The roof of a 15 g toy quadcopter, 200,000 a year, covers the circuit board and carries four motors, pushed in by thumb without glue, through 1.5 m falls. In mm from the floor under the centre, nose to −y: 6 mm motor cans stand at (±18.5,±18.5), faces at z=16.2, each lifting 0.065 N, under blades turning above z=18.8; the board's edge, and farther out on the arms the lower shell, meet it at z=11.7 along (0,−13.3) (7.7,−10.7) (16.6,−19.3) (19.4,−16.6) (9.6,−4.5) (9.6,9.4) (19,16) (17,19.9) (5.3,14.8) (3.4,16.5), mirrored, with a 0.8 mm gap under the tail behind y=15.5, and the lower shell at radius 4 round each motor, where its band, of inner radius 4.4, hooks in to radius 4.05 outward at z=13.7; the board lies under z=11.7 with 2.8 mm holes at (±10.9,−10.2) and (±9.8,13.4), where 1.2 mm screws rise 4.5 mm from z=9 through a floor topped at z=9.8. Allow for an aerial up to z=17, a 1.3 mm tail switch knob sliding 1.5 mm below z=12.8, air at the nose, and telling front-left and rear-right motors apart.

Low mass, falls and the yearly number point to injection-moulded PP, with walls mostly 0.8 mm thick and 1.5° of draft round the outline.

Each motor gets a 6.05 mm socket, 4.5 mm deep, with six ribs whose crests stand at 5.9 mm. They crush on the 6 mm can and hold it without glue. A lip with a 4 mm hole stops the can at z = 16.2 and takes the rotor's lift.

Four 2.6 mm bosses pass through the board's holes and end at z = 9.8 on the lower shell's floor. Their 1 mm pilots run to z = 14, past the screw tips at 13.5. A thin rib ties each boss into its arm.

Outside each socket a tab rises as a ramp to radius 4.35 mm, 0.3 mm beyond the hook. Its catch face lies at z = 13.4, 0.3 mm under the hook.

The canopy peaks at z = 18.3, under the blades and over the aerial. The knob's slot is 3.5 mm wide for 2.8 mm of sweep and opens at the seam, so only the two nose vents need a slide. Small pips mark the two arms.

The part in build123d (millimetres):

```python
"""Upper shell."""

import functools
import math
from build123d import *

MOTOR_PITCH = 37
SEAM_Z = 11.7  # where the shells meet, and the top of the board
WALL = 0.8
DRAFT = 1.5
INSIDE_R = 0.25
HALF = MOTOR_PITCH / 2
FRONT_BOSS, REAR_BOSS = (10.9, -10.2), (9.8, 13.4)
CORNERS = {"front left": (-1, -1), "front right": (1, -1), "rear right": (1, 1), "rear left": (-1, 1)}
SENSE = {corner: x * y for corner, (x, y) in CORNERS.items()}  # 1: the rotor turns anticlockwise, seen from above
PLAN = [(0, -13.3, 2), (7.7, -10.7, 0), (16.6, -19.3, 0), (19.4, -16.6, 0), (9.6, -4.5, 12), (9.6, 9.4, 4.5),
        (19, 16, 0), (17, 19.9, 0), (5.3, 14.8, 1.5), (3.4, 16.5, 1.5)]
CANOPY = [(-20, 14.9, 4.6, 14.8, 7.6, 14.5), (-16, 15.1, 4.6, 14.9, 7.6, 14.6), (-12, 15.7, 4.8, 15.5, 7.7, 15),
          (-8, 16.8, 5.4, 16.5, 7.8, 15.6), (-4, 17.6, 5.7, 17.2, 7.8, 15.5), (0, 18, 5.8, 17.5, 7.7, 15.1),
          (4, 18.2, 5.5, 17.7, 7.4, 15.1), (8, 18.3, 4.7, 17.9, 6.6, 15.3), (12, 18.3, 3.4, 18, 5.2, 15.5),
          (16, 18.3, 2.5, 18, 3.8, 15.6), (20, 18.3, 2.3, 17.9, 3.5, 15.6)]
ARM_TOP_Z, DECK_X, DECK_EDGE_R, TAIL_EDGE_R = 14.4, 12, 0.7, 0.3
BROW_Z, BROW_LEAN, BROW_EDGE_R = 13, 14, 0.3  # above this line the nose leans back
NOTCH_Z, NOTCH_RISE, NOTCH_FLARE = 14.3, 23, 24  # V facets where the front arms leave the nose
VENT_X, VENT_Z = (1.7, 5.4), (12.3, 12.8)
RING_R, RING_TOP_Z = 4, 14.5
COLLAR_R, COLLAR_TOP_Z, COLLAR_EDGE_R, COLLAR_HOLE_R = 3.65, 17, 0.4, 2
SOCKET_D, SOCKET_GRIP, LEAD_IN = 6.05, 2.8, 0.3
CRUSH_RIBS, CRUSH_RIB_R, CRUSH_D = 6, 0.3, 5.9  # the ribs' crests are 0.1 tight on the can: a thumb pushes it home with about 30 N
TAB_W, TAB_R, TAB_Z = 3, 4.35, (12.3, 13, 13.4)  # foot of the ramp, its crest, the catch face; under the band
TAB_SPAN = math.degrees(TAB_W / 2 / RING_R)
PIP_D, PIP_H, ARM_PIP_AT = 0.9, 0.15, 5.8  # a pip marks each arm that takes an anticlockwise motor and propeller
BOSS_D, BOSS_END_Z, PILOT_D, PILOT_TOP_Z = 2.6, 9.8, 1, 14
BOSS_RIB, BOSS_RIB_REACH = 0.8, 3.4
KNOB_SLOT_W, KNOB_SLOT_Z = 3.5, 13.1
TRAY_Z = 9.7
MOTOR_Z = 16.2
SWITCH_Y = 13.1
ON_BASE = (Align.CENTER, Align.CENTER, Align.MIN)


def tan(degrees):
    return math.tan(math.radians(degrees))


def motor_at(corner):
    return Vector(*CORNERS[corner]) * HALF


def boss_at(corner):
    side, end = CORNERS[corner]
    x, y = FRONT_BOSS if end < 0 else REAR_BOSS
    return Vector(side * x, y)


def heading(way):
    return math.degrees(math.atan2(way.Y, way.X))


def along_arm(corner):
    """On the motor's axis, with x pointing up the arm to the boss."""
    return Location(motor_at(corner), (0, 0, heading(boss_at(corner) - motor_at(corner))))


def outward(corner):
    """On the motor's axis, with x pointing out along the diagonal."""
    return Location(motor_at(corner), (0, 0, heading(motor_at(corner))))


def from_boss(corner):
    """On the boss, with x pointing down the arm to the motor."""
    return Location(boss_at(corner), (0, 0, heading(motor_at(corner) - boss_at(corner))))


def moved_left(before, point, after, by):
    """A polygon's corner when both its sides move to their left."""
    a, b = ((Vector(*q[:2]) - Vector(*p[:2])).normalized() for p, q in ((before, point), (point, after)))
    return Vector(*point[:2]) + Vector(-a.Y - b.Y, a.X + b.X) * (by / (1 + a.dot(b))), a.cross(b).Z > 0


def plan(inset, z, nose_back=0):
    """The shells' outline at height z, drawn in by inset."""
    half = [(x, y + nose_back * (k < 2), r) for k, (x, y, r) in enumerate(PLAN)]
    ring = half + [(-x, y, r) for x, y, r in half[:0:-1]]
    moved = [moved_left(ring[k - 1], ring[k], ring[(k + 1) % len(ring)], inset) for k in range(len(ring))]
    with BuildSketch(Plane.XY.offset(z)) as outline:
        Polygon(*[point for point, _ in moved], align=None)
        for (point, convex), (_, _, r) in zip(moved, ring):
            if r:
                fillet(outline.vertices().sort_by_distance(point)[0], r - inset if convex else r + inset)
    return outline.sketch


def canopy_section(row, inset):
    y, crown, shoulder_x, shoulder_z, foot_x, foot_z = row
    half = [(HALF + 3, ARM_TOP_Z), (DECK_X + 3, ARM_TOP_Z), (DECK_X, ARM_TOP_Z), (foot_x, foot_z),
            (0.65 * shoulder_x + 0.35 * foot_x, 0.6 * shoulder_z + 0.4 * foot_z), (shoulder_x, shoulder_z),
            (shoulder_x - 0.9, shoulder_z + 0.35 * (crown - shoulder_z)), (shoulder_x * 0.3, crown)]
    line = half + [(-x, z) for x, z in half[::-1]]
    poles = [moved_left(*line[k - 1:k + 2], inset)[0] for k in range(1, len(line) - 1)]
    poles = [Vector(line[0][0], ARM_TOP_Z - inset), *poles, Vector(line[-1][0], ARM_TOP_Z - inset)]
    with BuildSketch(Plane.XZ.offset(-y)) as section:
        with BuildLine():
            BSpline(poles, [0, 0, *range(len(poles) - 1), len(poles) - 2, len(poles) - 2], 2)
            Polyline(poles[-1], (poles[-1].X, TRAY_Z), (poles[0].X, TRAY_Z), poles[0])
        make_face()
    return section.sketch


@functools.cache
def hull(inset=0):
    """Canopy, deck and arms as one solid; with an inset, the room inside them."""
    top, corner_x, corner_y = COLLAR_TOP_Z + 2, *PLAN[1][:2]
    brow = plan(inset + (BROW_Z - SEAM_Z) * tan(DRAFT), BROW_Z)
    with BuildPart() as body:
        loft([plan(inset, SEAM_Z - inset), brow, plan(inset + (top - SEAM_Z) * tan(DRAFT), top, (top - BROW_Z) * tan(BROW_LEAN))], ruled=True)
        loft([canopy_section(row, inset) for row in CANOPY], mode=Mode.INTERSECT)
        if not inset:
            fillet([body.edges().sort_by_distance((side * PLAN[4][0], 3, top))[0] for side in (-1, 1)], DECK_EDGE_R)
            fillet(body.edges().sort_by_distance((0, PLAN[-1][1], top))[0], TAIL_EDGE_R)
            fillet([body.edges().sort_by_distance((x, -HALF, top))[0] for x in (-DECK_X, 0, DECK_X)], BROW_EDGE_R)
        else:
            fillet([body.edges().sort_by_distance((side * PLAN[4][0], 3, top))[0] for side in (-1, 1)], INSIDE_R)
        for side in (-1, 1):
            valley = Plane((side * corner_x, corner_y, NOTCH_Z - 1.2 * inset), x_dir=(1, 0, 0), z_dir=(0, -1, -tan(NOTCH_RISE)))
            with BuildSketch(valley.offset(-5)):
                Polygon((0, 0), (7, 7 * tan(NOTCH_FLARE)), (7, 7), (-7, 7), (-7, 7 * tan(NOTCH_FLARE)), align=None)
            extrude(amount=14, mode=Mode.SUBTRACT)
    return body.part


def turned(profile):
    """A solid of revolution about z from (radius, z) points."""
    with BuildPart() as body:
        with BuildSketch(Plane.XZ):
            Polygon(*profile, align=None)
        revolve(axis=Axis.Z)
    return body.part


def sector(profile, span, rounds=()):
    """Part of a ring, span degrees to each side of x, from (radius, z) points; rounds: (a point's number, its radius)."""
    with BuildPart() as body:
        with BuildSketch(Plane.XZ.rotated((0, 0, -span))) as section:
            Polygon(*profile, align=None)
            for k, r in rounds:
                fillet(section.vertices().sort_by_distance(profile[k])[0], r)
        revolve(axis=Axis.Z, revolution_arc=2 * span)
    return body.part


def pip(root):
    """A low round mark on z = 0, reaching root into the wall that carries it."""
    return turned([(0, -root), (PIP_D / 2, -root), (PIP_D / 2 - 0.02, PIP_H / 3), (PIP_D / 4, PIP_H), (0, PIP_H)])


def drafted(x, y, z, radius=0, taper=DRAFT):
    """A block between the given x and y, of that size at z[0] and narrowing toward z[1]."""
    with BuildPart() as block:
        with BuildSketch(Plane.XY.offset(z[0])) as base:
            with Locations((sum(x) / 2, sum(y) / 2)):
                Rectangle(abs(x[1] - x[0]), abs(y[1] - y[0]))
            if radius:
                fillet(base.vertices(), radius)
        extrude(amount=z[1] - z[0], taper=taper)
    return block.part


def pod():
    """Ring, collar and the tab that the clip catches, with x pointing outward."""
    ring_top_r = RING_R - (RING_TOP_Z - SEAM_Z) * tan(DRAFT / 2)
    collar_foot_z = RING_TOP_Z + RING_R - COLLAR_R
    with BuildPart() as body:
        add(turned([(0, SEAM_Z), (RING_R, SEAM_Z), (ring_top_r, RING_TOP_Z), (COLLAR_R + 0.04, collar_foot_z),
                    (COLLAR_R, COLLAR_TOP_Z), (0, COLLAR_TOP_Z)]))
        fillet(body.edges().sort_by(Axis.Z)[-1], COLLAR_EDGE_R)
        add(sector([(RING_R - 0.3, TAB_Z[0] - 0.6), (TAB_R, TAB_Z[1]), (TAB_R, TAB_Z[2]), (RING_R - 0.3, TAB_Z[2])], TAB_SPAN))
    return body.part


def socket_bore():
    """A lead-in, the straight seat with the ribs that grip the can, and the lip that it stops on."""
    r = SOCKET_D / 2
    with BuildPart() as bore:
        add(turned([(0, SEAM_Z), (r + LEAD_IN, SEAM_Z), (r + 0.08, SEAM_Z + LEAD_IN), (r, MOTOR_Z - SOCKET_GRIP), (r, MOTOR_Z),
                    (COLLAR_HOLE_R, MOTOR_Z), (COLLAR_HOLE_R - 0.03, COLLAR_TOP_Z), (0, COLLAR_TOP_Z)]))
        fillet(bore.edges().filter_by(GeomType.CIRCLE).sort_by_distance((r, 0, MOTOR_Z))[0], INSIDE_R)
        with PolarLocations(CRUSH_D / 2 + CRUSH_RIB_R, CRUSH_RIBS, 180 / CRUSH_RIBS):
            add(turned([(0, MOTOR_Z - SOCKET_GRIP - 1), (CRUSH_RIB_R, MOTOR_Z - SOCKET_GRIP), (CRUSH_RIB_R, COLLAR_TOP_Z), (0, COLLAR_TOP_Z)]), mode=Mode.SUBTRACT)
    return bore.part


def vents():
    """The two narrow openings under the nose; they let the barometer breathe."""
    with BuildPart() as slits:
        with BuildSketch(Plane.XZ.offset(-PLAN[0][1])):
            with GridLocations(sum(VENT_X), 0, 2, 1):
                with Locations((0, sum(VENT_Z) / 2)):
                    Rectangle(VENT_X[1] - VENT_X[0], VENT_Z[1] - VENT_Z[0])
        extrude(amount=-3, taper=DRAFT / 2)
    return slits.part


def knob_slot():
    return drafted((-KNOB_SLOT_W / 2, KNOB_SLOT_W / 2), (SWITCH_Y, PLAN[-1][1] + 1), (SEAM_Z, KNOB_SLOT_Z))


def pilot_hole():
    return turned([(0, BOSS_END_Z), (PILOT_D / 2 + 0.2, BOSS_END_Z), (PILOT_D / 2, BOSS_END_Z + LEAD_IN),
                   (PILOT_D / 2 - 0.03, PILOT_TOP_Z), (0, PILOT_TOP_Z)])


@functools.cache
def make_upper_shell():
    with BuildPart() as within:  # bosses and ribs end inside the wall
        add(hull(WALL / 2))
        with Locations((0, 0, BOSS_END_Z - 1)):
            Box(MOTOR_PITCH, MOTOR_PITCH, SEAM_Z - BOSS_END_Z + 0.9, align=ON_BASE)
    with BuildPart() as bosses:
        with Locations(*map(from_boss, CORNERS)):
            add(turned([(0, BOSS_END_Z), (BOSS_D / 2 - 0.2, BOSS_END_Z), (BOSS_D / 2 - 0.03, BOSS_END_Z + LEAD_IN),
                        (BOSS_D / 2, SEAM_Z), (BOSS_D / 2 + 0.05, COLLAR_TOP_Z), (0, COLLAR_TOP_Z)]))
            add(drafted((-BOSS_RIB / 2, BOSS_RIB / 2), (-BOSS_RIB_REACH, BOSS_RIB_REACH), (COLLAR_TOP_Z, SEAM_Z), taper=DRAFT / 2))
        add(within.part, mode=Mode.INTERSECT)
    with BuildPart() as shell:
        add(hull())
        add(hull(WALL), mode=Mode.SUBTRACT)
        with Locations(*map(outward, CORNERS)):
            add(pod())
            add(socket_bore(), mode=Mode.SUBTRACT)
        add(bosses.part)
        with Locations(*map(from_boss, CORNERS)):
            add(pilot_hole(), mode=Mode.SUBTRACT)
        with Locations(*[along_arm(corner) * Pos(ARM_PIP_AT, 0, ARM_TOP_Z) for corner in CORNERS if SENSE[corner] > 0]):
            add(pip(WALL / 4))
        add(vents(), mode=Mode.SUBTRACT)
        add(knob_slot(), mode=Mode.SUBTRACT)
    return shell.part


result = make_upper_shell()
```
